- Foot of a 300 A switch blade: pivot, contact and stop. 30,000 a year, outdoors.
- Datum: pivot centre, blade closed; x toward the blade, z up.
- Hinge: two open-topped pockets, 12.6 mm across with 11.2 mm throats, in 5 mm cheeks 52 mm apart. Above, from z = 34 to 44, is a 22 mm wide gap reaching back to x = −31.
- The blade swings outward 190°. It must lift out by hooked stick near 150°, where it hangs plumb, and nowhere near closed.
- Blade tube: 22 mm copper, axis at x = 36, lower end at z = 20; the joint carries the current.
- Two contact fingers, 37 mm apart when free, bear at x = −26 to −8, z = −4 to 2. Each needs 1.5 mm of spread for about 75 N.
- At 190° a fixed steel foot meets the part at x = −63, z = −26. A dropped blade strikes it with 2 kN, which should run along the foot's upright leg (x = −70, top at z = 27) and press the pivots home.

Pivots, contact faces, tube socket and stop all have to keep their places, so they are one investment casting. Aluminium bronze gives the strength. Silver plating serves the contacts and lets the socket take solder.

- **Pivots:** 12 mm round, too thick for the 11.2 mm throats. A flat leaves 9.5 mm, which lines up with the throat only within about 24° of hanging plumb.
- **Cam:** 40 mm wide, so it spreads each finger 1.5 mm. Its 2.5 mm chamfers lead it in.
- **Centring:** collars 51 mm across run between the cheeks.
- **Web:** 8 mm thick, with a 22 mm eye for the stick. Its 20 mm top flange passes the hinge's gap.
- **Socket:** bored 22.15 mm, a slip fit for solder, and cross-drilled for a 5 mm pin.
- **Lug:** its underside is bevelled 20°, which brings the blow's line to about 2 mm from the top of the foot's leg instead of 16 mm. At the lug's root 2 kN × 6.5 mm = 13 N m, about 85 MPa in 13 × 8.4 mm.

CAD program (CadQuery, mm):

```python
"""Trunnion."""

from math import acos, cos, degrees, radians, sin

import cadquery as cq


def step(point, length, angle):
    """The point that lies length further on, at angle above +x."""
    return point[0] + length * cos(radians(angle)), point[1] + length * sin(radians(angle))


HANG, SWING = 150, 190  # the open blade hangs plumb, and swings on to its stop
BOLT_X, BLADE_X = 51, 139
LOW_SEAT = -202
PIVOT_X, PIVOT_Z = 103, -246
TUBE_Z = -226
SEAT_D = 22.15
SEAT_LEAD = 0.7
SLEEVE_D, PIN_D, CAST_R = 30, 5, 0.8
OFFSET = BLADE_X - PIVOT_X
SLEEVE_LOW, SLEEVE_TOP, TRUNNION_PIN = 8, 46, 31
TRUNNION_SEAT = SLEEVE_TOP + PIVOT_Z - TUBE_Z
PIVOT_D = 12
CAM_BACK, CAM_TOP, CAM_LEAD, ARCH_W, ARCH_TOP = -27.5, 15.5, 2.5, 20, 4
WEB_T, WEB_BACK, WEB_TOP, EYE_AT, EYE_D = 8, -22.5, 41, (-7.5, 25.5), 22
HUB_R, CAM_W, DRAIN_D = 7, 40, 17
PIVOT_FLAT = 3.5  # runs out to the pivots' ends
WEB_OUTLINE = [(WEB_BACK, 9), (2, 1), (14, 16), (OFFSET - 10, 12), (OFFSET - 10, WEB_TOP), (WEB_BACK, WEB_TOP)]
LUG_L, LUG_W, LUG_T, RIM_Z, RIM_T = 28, 13, 6, 38.3, 4.5
LUG_BEVEL = 20  # aims a falling blade's blow along the stop bracket's leg
HINGE_W = 62
CHEEK_T = 5
BRIDGE_T = 10
GAP_W = 22
CHEEK_RIB_H = 2
CONTACT_T = 1.2
BACKUP_T = 0.5
RIVET_GRIP = BRIDGE_T + BACKUP_T + CONTACT_T
STRAP_T = 3
STOP_T = 4
STOP_X = -18
STRAP_Z = LOW_SEAT - RIVET_GRIP
STOP_KNEE = (STOP_X, -48)
STOP_LINE = [(16, -STRAP_T - STOP_T / 2), (STOP_X, -STRAP_T - STOP_T / 2), STOP_KNEE, step(STOP_KNEE, 12, -45)]
STOP_TIP = cq.Vector(*step(STOP_LINE[-1], STOP_T / 2, -135)) + cq.Vector(BOLT_X - PIVOT_X, STRAP_Z - PIVOT_Z)
LUG_X, LUG_Z = step(step((0, 0), STOP_TIP.x, SWING), STOP_TIP.y, SWING + 90)


def inside_corners(part):
    """The sharp hollow edges of a casting."""
    solid = part.solids().val()

    def hollow(edge):
        middle = edge.positionAt(0.5)
        normals = [
            face.normalAt(middle) for face in solid.Faces() if any(edge.isSame(other) for other in face.Edges())
        ]
        a, b = normals[0], normals[-1]
        return a.dot(b) < 0.95 and solid.isInside(middle + (a - b).normalized() * 0.05)

    return part.edges().filter(hollow)


# Cam, chamfered to spread the lower contact's fingers
cam_tangent = step((0, 0), HUB_R, 73)
cam = (
    cq.Sketch()
    .polygon([cam_tangent, (CAM_BACK, CAM_TOP), (CAM_BACK, -HUB_R), (0, -HUB_R), cam_tangent])
    .vertices("<X")
    .fillet(3)
    .reset()
    .circle(HUB_R)
    .clean()
)
part = (
    cq.Workplane("XZ", origin=(0, CAM_W / 2, 0))
    .placeSketch(cam)
    .extrude(CAM_W)
    .faces("|Y")
    .edges()
    .chamfer(CAM_LEAD)
)

# Web with the lifting eye
web = (
    cq.Workplane("XZ", origin=(0, WEB_T / 2, 0))
    .polyline(WEB_OUTLINE)
    .close()
    .extrude(WEB_T)
    .edges("|Y")
    .edges(cq.selectors.BoxSelector((0, -WEB_T, 0), (20, WEB_T, 20)))
    .fillet(6)
)
eye = cq.Workplane("XZ", origin=(0, WEB_T, 0)).center(*EYE_AT).circle(EYE_D / 2).extrude(2 * WEB_T)
part = part.union(web.cut(eye))

# Top flange, and the lug that stops the open blade on the bracket's foot and so presses the pivots home
bevel = radians(LUG_BEVEL)
lug_underside = cq.Plane(
    origin=(LUG_X, 0, LUG_Z), xDir=(cos(bevel), 0, sin(bevel)), normal=(-sin(bevel), 0, cos(bevel))
)
flange = (CAM_BACK, RIM_Z + RIM_T, OFFSET - CAM_BACK, GAP_W - 2, cq.Plane.XY((0, 0, RIM_Z)))
lug = (OFFSET, LUG_Z + LUG_T, LUG_L, LUG_W, lug_underside)
for x, z, length, width, underside in (flange, lug):
    plate = (
        cq.Workplane("XY", origin=(x, 0, z - 3 * LUG_T))
        .box(length, width, 3 * LUG_T, centered=(False, True, False))
        .edges("|Z")
        .fillet(4)
        .faces(">Z")
        .edges()
        .fillet(1.5)
        .cut(cq.Workplane(underside).rect(200, 200).extrude(-50))
    )
    part = part.union(plate)

sleeve = (
    cq.Workplane("XY", origin=(OFFSET, 0, SLEEVE_LOW))
    .circle(SLEEVE_D / 2)
    .extrude(SLEEVE_TOP - SLEEVE_LOW)
    .edges("%CIRCLE")
    .fillet(2)
)
part = part.union(sleeve)
part = inside_corners(part).fillet(CAST_R)

# The pivots' flats pass the pockets' throats only when the blade hangs open
flat_angle = degrees(acos(PIVOT_FLAT / (PIVOT_D / 2)))
pivot_l = HINGE_W + 2 * CHEEK_RIB_H
pivots = (
    cq.Workplane("XZ", origin=(0, pivot_l / 2, 0))
    .moveTo(*step((0, 0), PIVOT_D / 2, HANG + flat_angle))
    .threePointArc(step((0, 0), PIVOT_D / 2, HANG + 180), step((0, 0), PIVOT_D / 2, HANG - flat_angle))
    .close()
    .extrude(pivot_l)
)
part = part.union(pivots)

# Collars that centre it between the cheeks
collars_l = HINGE_W - 2 * CHEEK_T - 1
collars = (
    cq.Workplane("XZ", origin=(0, collars_l / 2, 0))
    .circle(HUB_R)
    .extrude(collars_l)
    .edges("%CIRCLE")
    .chamfer(0.5)
)
part = part.union(collars)

# Arch between the two legs
arch = cq.Workplane("XY", origin=(0, 0, ARCH_TOP - 11)).box(60, ARCH_W, 22).edges("|X").fillet(4)
part = part.cut(arch)

part = (
    part.copyWorkplane(cq.Workplane("XY", origin=(OFFSET, 0, SLEEVE_TOP)))
    .pushPoints([(0, 0)])
    .cboreHole(DRAIN_D, SEAT_D, TRUNNION_SEAT)
    .pushPoints([(0, 0)])
    .cskHole(DRAIN_D, SEAT_D + 2 * SEAT_LEAD, 60)
)
pin = (
    cq.Workplane("XZ", origin=(OFFSET, SLEEVE_D / 2 + 1, TRUNNION_PIN))
    .circle(PIN_D / 2)
    .extrude(SLEEVE_D + 2)
)
result = part.cut(pin)
```
